Between teaching sessions, a robot's hand-held panel stands on the cart's handle. This part is the rest it stands in; users drop the panel in and lift it out with one hand.

- Datum: the axis of the horizontal handle tube.
- A clamp block on the tube offers a flat face 43 mm from the axis, 32 high and 36 wide, with four M4 threads 8 mm above and below the axis and 10 mm each side of the middle.
- The assembly leans back 15° from upright; heights above and below the axis are measured along the lean.
- The panel is 205 high and 32 thick, has the edges of its back rounded to 3.5 mm, weighs under 2 kg, and its upper edge belongs 50 mm above the axis.
- Its back is flat for 109 mm each side of the middle; hand grips project beyond that.
- Nothing may scratch the panel's back or hands.
- 150 needed yearly.

Because the panel leans back, gravity keeps it against a plain back plate, and no latch is needed. One strip of 3 mm 5052, bent twice, makes back, ledge and lip.

The back plate's front face is 46 mm from the tube's axis. The ledge lies 155 mm below it, which puts the 205 mm panel's upper edge 50 mm above. Ledge depth is 36 mm for a 32 mm panel, so it drops in easily. The lip stands 16.5 mm above the ledge, enough to stop the foot sliding out and low enough to lift over.

The width of 90 mm passes freely between the grips.

Four holes are countersunk from the panel's side. The M4 heads sink fully, so the panel's back rests on flat sheet. The part is tumbled to round its edges, then coated black.

CAD program (build123d, mm):

```python
"""Pendant holder. It hangs beside the handle's tube, which runs along z, and the pendant stands on its ledge. It is drawn without its lean: y is up, and the pendant stands toward -x."""

import math
from build123d import *

def polar(radius, angle, centre=(0, 0)):
    return centre[0] + radius * math.cos(math.radians(angle)), centre[1] + radius * math.sin(math.radians(angle))


def heading(a, b):
    return math.degrees(math.atan2(b[1] - a[1], b[0] - a[0]))


def corners(x, y, centre=(0, 0)):
    return [(centre[0] + i * x, centre[1] + j * y) for i in (-1, 1) for j in (-1, 1)]


CLEARANCE = {3: 3.4, 4: 4.5, 5: 5.5, 6: 6.6, 8: 9, 10: 11, 12: 13.5, 16: 17.5}
SUNK_HEAD = 2.24  # ISO 10642, times the thread
PENDANT_H = 205
PENDANT_T = 32
PENDANT_TUBE = (50, 46)
HOLDER_W, HOLDER_T, HOLDER_LIP = 90, 3, (4, 18)  # the panel's play before the lip, and the lip's height from the middle of the ledge's sheet
HOLDER_TOP = 16
WEB_SCREWS = corners(8, 10)


def wrap(circles):
    """The face that a band takes anticlockwise round circles (x, y, radius); it leaves those with a negative radius outside."""
    ways = [heading(a, b) + math.degrees(math.asin((a[2] - b[2]) / math.dist(a[:2], b[:2]))) for a, b in zip(circles, circles[1:] + circles[:1])]
    edges = []
    for k, (x, y, r) in enumerate(circles):
        come, go, after = ways[k - 1], ways[k], circles[(k + 1) % len(circles)]
        sweep = (go - come) % 360 if r > 0 else -((come - go) % 360)
        if r:
            edges.append(Edge.make_three_point_arc(*(polar(r, come + sweep * f - 90, (x, y)) for f in (0, 0.5, 1))))
        edges.append(Edge.make_line(polar(r, go - 90, (x, y)), polar(after[2], go - 90, after)))
    return Face(Wire(edges))


def turn_at(a, b, c):
    return (heading(b, c) - heading(a, b) + 180) % 360 - 180


def rounded(points):
    """The face of an anticlockwise polygon of (x, y, corner radius)."""
    circles = []
    for a, b, c in zip(points[-1:] + points[:-1], points, points[1:] + points[:1]):
        turn = turn_at(a, b, c)
        r = math.copysign(b[2], turn)
        circles.append((*polar(r / math.cos(math.radians(turn / 2)), heading(a, b) + turn / 2 + 90, b), r))
    return wrap(circles)


def beside(line, gap):
    """The open line that runs gap to the left of a line of points."""
    turns = [0, *(turn_at(*line[k - 1:k + 2]) for k in range(1, len(line) - 1)), 0]
    ways = [heading(*line[:2]), *(heading(a, b) for a, b in zip(line, line[1:]))]
    return [polar(gap / math.cos(math.radians(t / 2)), w + t / 2 + 90, p) for p, w, t in zip(line, ways, turns)]


def bent(line, thickness, radius):
    """The section of a sheet that is bent along its middle line."""
    turns = [0, *(turn_at(*line[k - 1:k + 2]) for k in range(1, len(line) - 1)), 0]
    sides = [[(*p, radius + thickness * (t * s < 0) if t else 0) for p, t in zip(beside(line, s * thickness / 2), turns)] for s in (-1, 1)]
    return rounded(sides[0] + sides[1][::-1])


def mouth(point, way):
    return Location(Plane(point, z_dir=way))


def spun(profile):
    return Solid.revolve(Face(Wire.make_polygon([(r, 0, z) for r, z in profile])), 360, Axis.Z)


def holes(places, steps, lead=0.0):
    """Cuts holes of steps (diameter, depth) into the piece that is being built."""
    profile, top = [(0, 0), (steps[0][0] / 2 + lead, 0)], lead
    for diameter, depth in steps:
        profile += [(diameter / 2, -top)] * bool(top) + [(diameter / 2, -depth)]
        top = depth
    with Locations(*places):
        add(spun(profile + [(0, -top)]), mode=Mode.SUBTRACT)


def countersunk(places, m, depth):
    holes(places, [(CLEARANCE[m], depth)], (SUNK_HEAD * m - CLEARANCE[m]) / 2)


def slab(face, low, high, mode=Mode.ADD, plane=Plane.XY):
    extrude(plane.offset(low) * face, amount=high - low, dir=plane.z_dir, mode=mode)


HOLDER_WEB, HOLDER_LEDGE = HOLDER_T / 2 - PENDANT_TUBE[1], PENDANT_TUBE[0] - PENDANT_H - HOLDER_T / 2
HOLDER_FRONT = HOLDER_WEB - HOLDER_T - PENDANT_T - HOLDER_LIP[0]
HOLDER_LINE = [(HOLDER_WEB, HOLDER_TOP), (HOLDER_WEB, HOLDER_LEDGE), (HOLDER_FRONT, HOLDER_LEDGE), (HOLDER_FRONT, HOLDER_LEDGE + HOLDER_LIP[1])]
HOLDER_HOLES = [mouth((-PENDANT_TUBE[1], *point), (-1, 0, 0)) for point in WEB_SCREWS]

with BuildPart() as holder:
    slab(bent(HOLDER_LINE, HOLDER_T, HOLDER_T), -HOLDER_W / 2, HOLDER_W / 2)
    countersunk(HOLDER_HOLES, 4, HOLDER_T)

result = holder.part
```
